Please draw the upper half of a robot forearm's cover. Datum: the elbow axis, which lies along y; x runs forward to the wrist, z up.

A lower cover meets it at a seam that steps from z = -85 behind x = 490 to z = 35 beyond x = 610. The seam's outline starts at x = -480, swells to y = -362 round a motor, and is 284 mm wide at the front. There a flat nose plate, which reaches up to z = 188, closes the end at x = 930.

On the +y side the arm's elbow drum passes through, centred on the datum and 330 mm across at the cover's wall. Outside the wall it carries a reducer flange of 325 mm, from y = 112 to 134. The cover must go on from above with both in place. Inside, the drum reaches z = 167, and a flange near x = 870 reaches z = 176.

A cable hose's flange, 120 mm square with three M6 screws, needs a flat near (342, -275, 60), and an M25 conduit fitting a hole near (772, -139, 100). Six inside straps take tapping screws along the seam. Six a year.

This is a deep shell some 1,400 mm long, wanted six times a year. Vacuum-formed ABS, 5 mm thick, needs only a one-sided tool. That is the wall as drawn, not the sheet: forming stretches 0.58 m² at the rim to about 1.6 m², so a 5 mm sheet would end at 1.8 mm on average. The cover must be formed from 12 mm sheet, which leaves about 4.3 mm, 0.7 mm less than drawn. All walls lean by 3°, and the roof's edge has a 60 mm radius.

The blank is formed with one level rim at the lower seam height. A router then cuts the step. Forward of it the rim is drawn slightly wider, so that after trimming the drafted wall still meets the lower cover flush. The roof falls from z = 255 over the elbow to 188 at the nose plate.

The elbow's opening has a radius of 172.5 mm, which leaves 7.5 mm round the drum, whose radius is 165 mm there. Below the axis it is open and flares by 10°, so the cover drops over the drum.

The side behind the hose is a straight run between two large curves, so the square flange lies flat. It gets a 40 mm cable hole and three of 6.6. The conduit's hole is 25.5 mm.

The model, in CadQuery:

```python
"""Upper forearm cover."""

import math
import cadquery as cq

GLAND = 25  # the thread M25 x 1.5
CLEARANCE = {4: 4.5, 6: 6.6}
WALL = 5
DRAFT = 3
SEAM = 1


def cos(angle):
    return math.cos(math.radians(angle))


def tan(angle):
    return math.tan(math.radians(angle))


def corner_turns(corners):
    """For each corner: the ways in and out, the angle turned, and the unit bisector to the left."""
    points = [cq.Vector(c[0], c[1]) for c in corners]
    ways = [(q - p).normalized() for p, q in zip(points, points[1:] + points[:1])]
    return [(a, b, math.atan2(a.cross(b).z, a.dot(b)), cq.Vector(-a.y - b.y, a.x + b.x).normalized()) for a, b in zip(ways[-1:] + ways, ways)]


def shrunk(corners, inset):
    """Corners (x, y) or (x, y, radius) with all sides moved in by inset."""
    turns, out = corner_turns(corners), []
    hand = math.copysign(1, sum(t[2] for t in turns))
    for (x, y, *radius), (_, _, turn, left) in zip(corners, turns):
        tip, r = cq.Vector(x, y) + left * (hand * inset / math.cos(turn / 2)), sum(radius)
        out.append((tip.x, tip.y, max(r - inset * math.copysign(1, turn * hand), 0) if r else 0))
    return out


def outline(plane, corners, inset=0.0):
    """Draws a closed wire on a workplane from corners (x, y) or (x, y, radius)."""
    corners, ends = shrunk(corners, inset), []
    for (x, y, r), (come, go, turn, left) in zip(corners, corner_turns(corners)):
        tip, run = cq.Vector(x, y), r * abs(math.tan(turn / 2))
        middle = tip + left * math.copysign(r / math.cos(turn / 2) - r, turn)
        ends.append((tip - come * run, middle, tip + go * run, run > 1e-6))
    last = ends[-1][2]
    wire = plane.moveTo(last.x, last.y)
    for start, middle, end, rounded in ends:
        if (start - last).Length > 1e-6:
            wire = wire.lineTo(start.x, start.y)
        if rounded:
            wire = wire.threePointArc((middle.x, middle.y), (end.x, end.y))
        last = end
    return wire.close()


NOSE_X, FOREARM_SEAM, JOG_X = 930, (-85, 35), (490, 610)  # the seam steps up toward the wrist
FOREARM_PLAN = [(1100, -142, 90), (1100, 142, 90), (JOG_X[1], 142, 400), (JOG_X[0], 121, 400), (290, 90, 500), (-480, 90, 110), (-480, -250, 130), (-200, -362, 300), (190, -362, 260), (JOG_X[0], -207, 400), (JOG_X[1], -142, 200)]
FOREARM_TOP = [(-600, 255), (130, 255, 1200), (650, 188, 2000), (1200, 188)]
FOREARM_RIM_Z = FOREARM_SEAM[0] + SEAM / 2


def forearm_plan():
    """The rim of the upper half: wider where it will be trimmed back, so that the two halves meet flush."""
    gain = (FOREARM_SEAM[1] - FOREARM_SEAM[0]) * tan(DRAFT)
    return [wide if c[0] > sum(JOG_X) / 2 else c for c, wide in zip(FOREARM_PLAN, shrunk(FOREARM_PLAN, -gain))]


def forearm_body(wall=0.0, past=0.0, edge=60):
    """A drafted solid with a rounded far edge; with wall, the room inside it, which starts past the rim."""
    depth = max(c[1] for c in FOREARM_TOP) - FOREARM_RIM_Z
    rim, far = [
        outline(cq.Workplane("XY", origin=(0, 0, FOREARM_RIM_Z + z)), forearm_plan(), wall / cos(DRAFT) + z * tan(DRAFT)).val()
        for z in (-past, depth - wall + 5)
    ]
    low = FOREARM_RIM_Z - past - 50
    roof = [*FOREARM_TOP, (FOREARM_TOP[-1][0], low), (FOREARM_TOP[0][0], low)]
    return (
        cq.Workplane(obj=cq.Solid.makeLoft([rim, far], True))
        .intersect(outline(cq.Workplane("XZ"), roof, wall).extrude(1000, both=True))
        .faces()
        .filter(lambda f: f.normalAt().z > 0.5)
        .edges("(not |Y) or <X or >X")  # the roof's border, without the lines across it
        .fillet(edge - wall)
    )


def forearm_wall(k, along, z):
    """A place on the side k of the forearm's upper cover, so far along it and at this height: z looks outward, x up the wall."""
    corners = forearm_plan()
    start = cq.Vector(*corners[k][:2])
    run = (cq.Vector(*corners[(k + 1) % len(corners)][:2]) - start).normalized()
    out = cq.Vector(run.y, -run.x, 0)
    up = cq.Vector(0, 0, 1) - out * tan(DRAFT)
    origin = start + run * along + up * (z - FOREARM_RIM_Z) + cq.Vector(0, 0, FOREARM_RIM_Z)
    return cq.Location(cq.Plane(origin, up, out + cq.Vector(0, 0, tan(DRAFT))))


SEAM_SCREW = 18  # from the seam up the wall
FOREARM_STRAPS = [forearm_wall(k, along, FOREARM_SEAM[high]) for k, along, high in ((1, 275, 1), (3, 36, 0), (4, 620, 0), (5, 170, 0), (7, 195, 0), (10, 215, 1))]
ELBOW_BOLT = 48
ELBOW_TWIST = -25
ELBOW_SCREWS = [cq.Location((x * ELBOW_BOLT, y * ELBOW_BOLT, 0)) for x, y in ((-1, -1), (-1, 1), (1, 1))]  # the fourth corner lies under the bend
FOREARM_ELBOW_AT = forearm_wall(8, 175, 60) * cq.Location((0, 0, 0), (0, 0, 1), -90 - ELBOW_TWIST)
FOREARM_FITTING_AT = forearm_wall(10, 160, 100)
JOG = [(JOG_X[0] - 90, FOREARM_SEAM[0]), (JOG_X[0], FOREARM_SEAM[0], 50), (JOG_X[1], FOREARM_SEAM[1], 50)]
REDUCER_FLANGE = 325
ELBOW_MOUTH, FLARE, NEAR_SIDE, FAR_SIDE = REDUCER_FLANGE / 2 + 10, 10, 62, -125

FOREARM_UPPER_HOLES = [
    *((at * cq.Location((SEAM_SCREW, 0, 0)), CLEARANCE[4]) for at in FOREARM_STRAPS),
    *((FOREARM_ELBOW_AT * p, CLEARANCE[6]) for p in ELBOW_SCREWS),
    (FOREARM_ELBOW_AT, 40),
    (FOREARM_FITTING_AT, GLAND + 0.5),
]

# the formed shell, open at the wrist
cover = (
    forearm_body()
    .cut(forearm_body(WALL, 5))
    .cut(cq.Workplane("XY", origin=(NOSE_X - SEAM / 2, 0, 0)).box(600, 1000, 1000, centered=(False, True, True)))
)

# both sides trimmed to the stepped seam
step = [*JOG, (1000, FOREARM_SEAM[1]), (1000, -120), (JOG[0][0], -120)]
for y, height in ((NEAR_SIDE + 90, 90), (FAR_SIDE - 5, 135)):
    cover = cover.cut(outline(cq.Workplane("XZ", origin=(0, y, 0)), step, -SEAM / 2).extrude(height))

# the elbow's mouth
mouth = [
    (s * (ELBOW_MOUTH / cos(FLARE) - z * tan(FLARE)), z, r)
    for s, z, r in ((-1, ELBOW_MOUTH, ELBOW_MOUTH), (1, ELBOW_MOUTH, ELBOW_MOUTH), (1, -120, 0), (-1, -120, 0))
]
cover = cover.cut(outline(cq.Workplane("XZ", origin=(0, NEAR_SIDE + 35, 0)), mouth).extrude(35))

for at, d in FOREARM_UPPER_HOLES:
    cover = cover.cut(cq.Workplane(cq.Plane(at)).workplane(offset=1.5).circle(d / 2).extrude(-(WALL + 3)))

result = cover
```
